Two drone motors sit back to back in a nylon pod, and each needs a mount that keeps its screws tight when it runs warm. From the rotor axis, the motor's flat 33 mm base has M3 threads at (6.7, 6.7), (−6.7, −6.7), (8.8, −8.8) and (−8.8, 8.8), with its shaft end and a 7 mm circlip at the centre; the pod clamps the mount by M2.5 screws at (−14, ±18.5) and (24, 0). The other motor's mount lies flat against the back, so nothing may stand out there; a motor pulls with up to 25 N at the drone's 3 g limit and twists with up to 0.5 N m, and 160 mounts are needed a year.

Nylon creeps under a warm screw, so the motor is bolted to metal: a flat plate of 6061-T6, cut by laser, with the motor's screw holes drilled and countersunk in a jig.

The flat back sets the thickness. A countersink for an M3 head, 7 mm wide at 90°, is 1.8 mm deep over a 3.4 mm hole. In 3 mm of plate that leaves 1.2 mm of straight hole, and the heads lie just below the surface.

A 36 mm disc backs the whole motor base. Three ears, 9 mm wide, reach out to the pod's screws; at about 23.5 mm radius, 0.5 N m puts only 7 N on each. The 9 mm bore leaves shaft end and circlip free, with about 1.5 mm of metal between it and the nearest countersinks.

CAD program (CadQuery, mm):

```python
"""Motor plate. The motor is screwed to metal. Two plates lie face to face in a pod, so the screws' heads are sunk."""

import math

import cadquery as cq

M3_HOLE = 3.4
M25_HOLE = 2.9
EAR_SCREWS = [(-14, -18.5), (-14, 18.5), (24, 0)]  # these also clamp the two motor plates between the halves
EAR_W = 9
MOTOR_PLATE_D = 36
MOTOR_PLATE_T = 3
MOTOR_PLATE_BORE = 9
COUNTERSINK_D = 7
MOTOR_HOLES = [(6.7, 6.7), (-6.7, -6.7), (8.8, -8.8), (-8.8, 8.8)]  # M3 on the 19 x 25 cross of 28 mm stators


plate = cq.Workplane("XY").circle(MOTOR_PLATE_D / 2).extrude(MOTOR_PLATE_T)

# each ear runs from halfway out to its screw
for x, y in EAR_SCREWS:
    ear = (
        cq.Workplane("XY")
        .center(0.75 * x, 0.75 * y)
        .slot2D(math.hypot(x, y) / 2 + EAR_W, EAR_W, math.degrees(math.atan2(y, x)))
        .extrude(MOTOR_PLATE_T)
    )
    plate = plate.union(ear)

plate = (
    plate.faces(">Z")
    .workplane(origin=(0, 0, 0))
    .hole(MOTOR_PLATE_BORE)  # the shaft's end and its circlip
    .faces(">Z")
    .workplane(origin=(0, 0, 0))
    .pushPoints(EAR_SCREWS)
    .hole(M25_HOLE)
)

# sunk from below: the YX plane faces down, with its local x along y
plate = (
    plate.copyWorkplane(cq.Workplane("YX"))
    .pushPoints([(y, x) for x, y in MOTOR_HOLES])
    .cskHole(M3_HOLE, COUNTERSINK_D, 90)
)

result = plate
```
